Four small lids in a row turn on a common pin; please design that pin. We build one dispenser, so one pin.

Measure from the far end of the dispenser's body, where the bore opens. The bore is 2.0 mm in diameter, 92.8 mm deep and closed at its end. It passes through fixed knuckles and four gaps of 16.6 mm, at 21 mm pitch. Each gap holds a lid's knuckle, 16 mm wide, with the same bore. The lids must swing freely by finger through 94°. The pin may be glued at the open end and should not stand out.

When someone pries at a locked lid, its knuckle pushes on the pin with about 100 N, spread over its width. The pin must stay straight, or the other lids will bind. Tablets lie close by, and fingers may be damp.

The gap's width and the 100 N choose the steel. Taking the knuckle's push as even over a 16.6 mm span, the bending moment is 100 x 16.6 / 8 = 208 N mm. A 1.8 mm rod then sees 208 / 0.57 = 363 MPa. Soft stainless would take a set there; hard-drawn 301 spring wire springs back, and it doesn't rust beside the tablets.

At 1.8 mm the rod has 0.2 mm of play in the bore, enough for the lids to swing freely. The full depth of the bore, 92.8 mm, would leave nothing for error in its length: in a bore 0.3 mm too shallow it would stand out by 0.3 mm. So the straightened wire is cut to 92.3 mm. Pushed home, its end lies 0.5 mm inside the mouth, or 0.2 mm in that shallow bore, and can be glued there. Both ends have a 0.3 mm chamfer, so the rod finds its way from one knuckle into the next.

The part in FreeCAD (millimetres):

```python
"""Hinge rod.

Its length follows from the bar that locks the lids: the bar slides behind the rod, and has a tooth with ramps for a tail on each lid.
"""

import FreeCAD as App
import Part
from FreeCAD import Vector

PLAY = 0.3
SERVO_W = 12
SHAFT_Y = 87.5
SERVO_ROOM = 0.5
ROD_D = 1.8
KNUCKLE_W = 16
CELLS = 4
CELL_PITCH = 21
PILL_END = 2
PILL_Y = SHAFT_Y + SERVO_W / 2 + SERVO_ROOM
CELL_Y = [PILL_Y + PILL_END + (k + 0.5) * CELL_PITCH for k in range(CELLS)]
TAIL_W = 6.5
TAIL_LEAD = 1  # a lead-in under the tail's near side lets the ramp pick up a lid that lies wide open
TAIL_Y = KNUCKLE_W / 2 - TAIL_W  # its near side, from the lid's middle
LAND, LAND_LEAD, RAMPS = 2.9, 0.4, ((1.7, 8), (10, 92))  # a tooth's flat; then length and twist of the helical ramps that tip an open lid shut
TOOTH_L = LAND + sum(length for length, _ in RAMPS)
BAR_Y, BAR_L = CELL_Y[0] + TAIL_Y + TAIL_LEAD - LAND_LEAD, (CELLS - 1) * CELL_PITCH + TOOTH_L
TUNNEL_END = BAR_Y + BAR_L + 2 * PLAY
BORE_L = TUNNEL_END - PILL_Y
ROD_INSET = 0.5  # keeps the rod's end inside the bore's mouth, even if the bore is a little shallow
ROD_L = BORE_L - ROD_INSET

rod = Part.makeCylinder(ROD_D / 2, ROD_L, Vector(0, 0, ROD_INSET))  # from the bore's mouth; the other end rests on its bottom
rod = rod.makeChamfer(PLAY, [e for e in rod.Edges if isinstance(e.Curve, Part.Circle)])

result = rod
Part.show(result)
```
